In a pallet stacker, the lift cylinder stands on the mast's steel foot plate on a round tube of 65 mm diameter, and something on that plate must keep the tube's end from sliding. The plate itself takes the 33 kN downward; sideways, allow 0.7 kN. Round the cylinder's axis a circle of 100 mm diameter is free, up to 50 mm above the plate, where the lowered carriage arrives. For service the cylinder is lifted straight out, by 30 mm at most, and its upright position is set by a clamp higher up; 150 are needed a year.

A plain ring round the tube's end is enough, since the tube stands on the plate inside it. It is turned from S355 tube and welded to the foot plate.

The bore is 66 mm, half a millimetre clear all round. That lets the clamp above set the cylinder upright without the ring forcing it. A 1 mm chamfer at the top leads the tube in.

The ring is 20 mm high, so the cylinder comes free within the 30 mm of lift, and the carriage stays 30 mm above it. At 80 mm outside, the wall is 7 mm thick, which leaves a solid edge for the weld. Sideways pressure is only 700 / (65 x 20) = 0.5 MPa.

The model, in build123d:

```python
"""Cylinder socket."""

from build123d import *

BARREL_D = 65
SOCKET_D, SOCKET_H = 80, 20


def outline(corners):
    """A face through corners (x, y) or (x, y, radius)."""
    face = Face(Wire.make_polygon([c[:2] for c in corners]))
    for c in corners:
        if len(c) > 2 and c[2]:
            face = face.fillet_2d(c[2], [face.vertices().sort_by_distance((*c[:2], 0))[0]])
    return face if face.normal_at().Z > 0 else -face


def turned(profile, mode=Mode.ADD, at=Plane.XY):
    """A body of revolution about z from (diameter, z) corners."""
    add(at * Solid.revolve(Plane.XZ * outline([(c[0] / 2, *c[1:]) for c in profile]), 360, Axis.Z), mode=mode)


with BuildPart() as socket:
    turned([(BARREL_D + 1, 0), (SOCKET_D, 0), (SOCKET_D, SOCKET_H), (BARREL_D + 3, SOCKET_H), (BARREL_D + 1, SOCKET_H - 1)])

result = socket.part
```
